This part closes a small steering servo from below and supports its circuit board. Take the centre of the joint with the case above as origin, z up.

The case's rim there is 39.8 × 20.1 mm outside and 37.8 × 18.1 mm inside. Corner posts inside it end at x = ±15.65. A rib on each long wall has its near face at x = 2.65. The part must locate the case both ways.

Four 1.7 mm screws come from below at (±17.5, ±7.65). Their heads, 3.23 mm wide and 1.41 mm high, bear at z = −3.55. The board is 37 × 15.8 mm, with its corners cut away beyond x = ±14.2 and y = ±4.35 to clear the screws, and its underside at z = −3.2; soldered legs reach down to z = −3.7. A rubber lead grommet in the case's end wall is squeezed against this part's rim.

Expect −10 to 60 °C, damp, dust and splashes. Quantity: 2,000 a year.

The screw heads set the depth. They end at z = −4.96, so a cover 5 mm deep just keeps them above its underside. Its floor is 1 mm thick, which leaves 0.3 mm under the soldered legs.

I mould it in PA6-GF30, stiff enough at 1 mm to keep the joint and the grommet's rim closed between the screws. The outside has 1° of draft a side, and the lower edge is rounded to 0.7 mm.

Each corner is recessed for its screw head. Round the recess the inner wall steps into the room, so at least 0.9 mm of material remains, and a post over the head's seat runs up to the joint. Four pads, 1.6 mm across, hold the board 0.8 mm off the floor.

Four tongues rise 1.2 mm into the case. They have 0.05 mm to the long walls and 0.1 mm to the posts and ribs, so they locate it both ways. Their tips are chamfered for blind assembly.

The part in build123d (millimetres):

```python
"""Bottom cover. Its underside lies on z = 0, and its joint with the middle case, the one above it, on z = 5. That case's upper seam is at z = 22.3."""

from math import radians, tan
from build123d import *

CASE_L, CASE_W, CASE_R = 39.5, 19.8, 1.5  # at the upper seam
WALL, DRAFT, FIT = 1.0, 0.5, 0.05
LOW_SEAM_Z, SEAM_Z = 5, 22.3
FLARE = (SEAM_Z - LOW_SEAM_Z) * tan(radians(DRAFT))
SCREW_X, SCREW_Y = 17.5, 7.65  # case screws
CASE_SCREW_Z = 1.45
CASE_SCREW_HOLE = 1.9
POST_R = 1.85  # corner posts
PIN_LEAD_IN = 0.2
ROOT_R = 0.3  # inside corners of the mouldings
COVER_EDGE_R = 0.7
RECESS_R, RECESS_H, HEAD_BORE = 2.1, 1.3, 3.4
STEP_R, STEP_Z = 3.0, 2.4  # wall over the corner recesses
REST_X, REST_Y, REST_D = 6.5, 6.8, 1.6  # pads under the board
TONGUE_L, TONGUE_T, TONGUE_H = 0.9, 0.95, 1.2  # locate it in the middle case
RIB_X, RIB_T, RIB_Y = 3.1, 0.9, 6.3
BOARD_Z = 1.8
ON_FLOOR = (Align.CENTER, Align.CENTER, Align.MIN)
CORNERS = [(i * SCREW_X, j * SCREW_Y) for i in (-1, 1) for j in (-1, 1)]


def level(z):
    return Plane.XY.offset(z)


def case_outline(z, grow=0.0):
    """The case's rounded rectangle, larger or smaller by grow a side."""
    with BuildSketch(level(z)) as outline:
        RectangleRounded(CASE_L + 2 * grow, CASE_W + 2 * grow, max(CASE_R + grow, 0.3))
    return outline.sketch


def corner_blocks(z, radius):
    """Four blocks that fill the corners and are rounded about the case screws."""
    side = 10
    with BuildSketch(level(z)) as blocks:
        with GridLocations(2 * (SCREW_X - radius) + side, 2 * (SCREW_Y - radius) + side, 2, 2):
            RectangleRounded(side, side, radius)
    return blocks.sketch


def room_outline(z, grow, post_r, ribs=False):
    """The inside of the case, between its corner posts."""
    with BuildSketch(level(z)) as room:
        Rectangle(CASE_L + 2 * (grow - WALL), CASE_W + 2 * (grow - WALL))
        add(corner_blocks(0, post_r), mode=Mode.SUBTRACT)
        if ribs:
            with Locations((RIB_X, CASE_W / 2), (RIB_X, -CASE_W / 2)):
                Rectangle(RIB_T, CASE_W - 2 * RIB_Y, mode=Mode.SUBTRACT)
    return room.sketch


def room_body(z0, z1, grow, post_r, ribs=False):
    """The room from its mouth at z0 to z1, drafted, and rounded where posts and ribs meet the walls."""
    with BuildPart() as room:
        extrude(room_outline(z0, grow, post_r, ribs), z1 - z0, taper=DRAFT)
        reach = grow - WALL - ROOT_R
        upright = [e for e in room.edges() if abs((e % 0.5).Z) > 0.9]
        fillet([e for e in upright if abs(e.center().X) > CASE_L / 2 + reach or abs(e.center().Y) > CASE_W / 2 + reach], 1.5 * ROOT_R)
    return room.part


with BuildPart() as well:
    add(room_body(STEP_Z, WALL, FLARE - FIT, STEP_R))
    fillet(well.faces().sort_by(Axis.Z)[0].edges(), ROOT_R)
with BuildPart() as cover:
    extrude(case_outline(LOW_SEAM_Z, FLARE), -LOW_SEAM_Z, taper=2 * DRAFT)
    fillet(cover.faces().sort_by(Axis.Z)[0].edges(), COVER_EDGE_R)
    # the room, with a step over each corner recess
    add(room_body(LOW_SEAM_Z, STEP_Z, FLARE, POST_R), mode=Mode.SUBTRACT)
    add(well.part, mode=Mode.SUBTRACT)
    with Locations((0, 0, WALL)), GridLocations(2 * REST_X, 2 * REST_Y, 2, 2):
        Cylinder(REST_D / 2, BOARD_Z - WALL, align=ON_FLOOR)
    # screw recesses
    extrude(corner_blocks(0, RECESS_R), RECESS_H, mode=Mode.SUBTRACT)
    with Locations(*CORNERS):
        Cylinder(HEAD_BORE / 2, CASE_SCREW_Z, align=ON_FLOOR, mode=Mode.SUBTRACT)
        Hole(CASE_SCREW_HOLE / 2)
    # four tongues stand between the middle case's corner posts and its ribs
    first, last = POST_R - SCREW_X + 2 * FIT, RIB_X - RIB_T / 2 - 2 * FIT
    inner = CASE_W / 2 + FLARE - WALL - FIT - TONGUE_T
    with Locations(((first + last) / 2, 0, WALL)), GridLocations(last - first - TONGUE_L, 2 * inner + TONGUE_T + WALL / 2, 2, 2):
        Box(TONGUE_L, TONGUE_T + WALL / 2, LOW_SEAM_Z - WALL, align=ON_FLOOR)
    with BuildSketch(level(LOW_SEAM_Z)), Locations(((first + last) / 2, 0)), GridLocations(last - first - TONGUE_L, 2 * inner + TONGUE_T, 2, 2):
        RectangleRounded(TONGUE_L, TONGUE_T, ROOT_R)
    extrude(amount=TONGUE_H)
    chamfer(cover.edges().group_by(Axis.Z)[-1], PIN_LEAD_IN)

result = cover.part
```
